Four of these nuts press a heat sink onto a server processor, each through a coil spring, and they must stay on the sink when it is lifted off. Each runs down an M3 stud that stands 7.5 mm above a fixed spacer, 5 mm across flats; the spring, 9.8 mm outside and 6.2 mm inside, stands round the spacer on a seat 5.75 mm below the spacer's top, where a 9.75 mm bore in the sink is to grip its lower end coil, and gives its right load of 205 N when it is 10.75 mm long. A wire leaves a radius of 6.2 mm free round the stud, the lid is 18.6 mm above the spacer, the place is warm, and 80,000 are needed a year.

The load should not depend on how hard the nut is tightened. So a nose 5 mm long bottoms on the spacer: 5.75 + 5 = 10.75 mm, the spring's right length. At 5.8 mm diameter the nose passes inside the spring.

Above it a 6.4 mm collar, 1.6 mm long, grips the spring's end coil and keeps nut and spring together. The coil's inside commonly varies by 0.1 mm either way: a 6.25 mm collar would be 0.05 mm too small for the widest spring, and some nuts would drop off. At 6.4 mm that spring still has 6.4 - 6.3 = 0.1 mm of grip. The sink's seat has the same fault: a spring 9.7 mm outside would fall out of its 9.75 mm bore, and the nut with it. So I ask the sink's designer to bore the seat 9.6 mm, which grips that spring by 9.7 - 9.6 = 0.1 mm; the widest is squeezed by 0.3 mm, to 6.0 mm inside, and still clears the spacer's corners at 5.8 mm. The collar opens the upper end coil to 6.4 + 2 x 1.8 = 10.0 mm outside, so the 9.8 mm body covers all but its outermost 0.1 mm.

I mould it in PPS with 40% glass, which keeps its stiffness when warm, and then tap its moulded pilot hole M3. The stud engages over about 7 mm, so the thread's shear stress is 205 / (π x 3 x 7 / 2) = 6 MPa from the spring; tightening against the spacer adds to that, so the driver's torque must be limited.

A hexagon socket, 5 mm across flats and 2.8 mm deep, takes the driver and leaves nearly 2 mm of wall at its corners.

CAD program (FreeCAD, mm):

```python
"""Sink nut. Its nose bottoms on the spacer, so the springs set the load: 820 N on the socket's 4677 contacts.
z = 0 is the face that the spring bears on; the spacer's top is at z = -5."""

import math
import FreeCAD as App
import Part
from FreeCAD import Vector

DRAFT = 0.6
NUT_NOSE, NUT_H, NUT_SOCKET = 5, 8.5, 2.8
SINK_SPRING = (9.8, 1.8)

DOWN = Vector(0, 0, -1)
slope = math.tan(math.radians(DRAFT))

nut = Part.makeCone(SINK_SPRING[0] / 2, SINK_SPRING[0] / 2 - NUT_H * slope, NUT_H)
nose = Part.makeCone(5.8 / 2, 5.8 / 2 - NUT_NOSE * slope, NUT_NOSE, Vector(0, 0, 0), DOWN)
grip = Part.makeCylinder((SINK_SPRING[0] - 2 * SINK_SPRING[1] + 0.2) / 2, 1.6, Vector(0, 0, 0), DOWN)     # the spring's end coil grips here, even 0.1 mm wide, and keeps the nut on the sink
bore = Part.makeCylinder(3 / 2, NUT_NOSE + NUT_H, Vector(0, 0, -NUT_NOSE))

r = 2.5 / math.cos(math.pi / 6)
corners = [Vector(r * math.cos(i * math.pi / 3), r * math.sin(i * math.pi / 3), NUT_H) for i in range(6)]
socket = Part.Face(Part.makePolygon(corners + corners[:1])).extrude(DOWN * NUT_SOCKET)

result = nut.multiFuse([nose, grip]).cut(bore).cut(socket).removeSplitter()
Part.show(result)
```
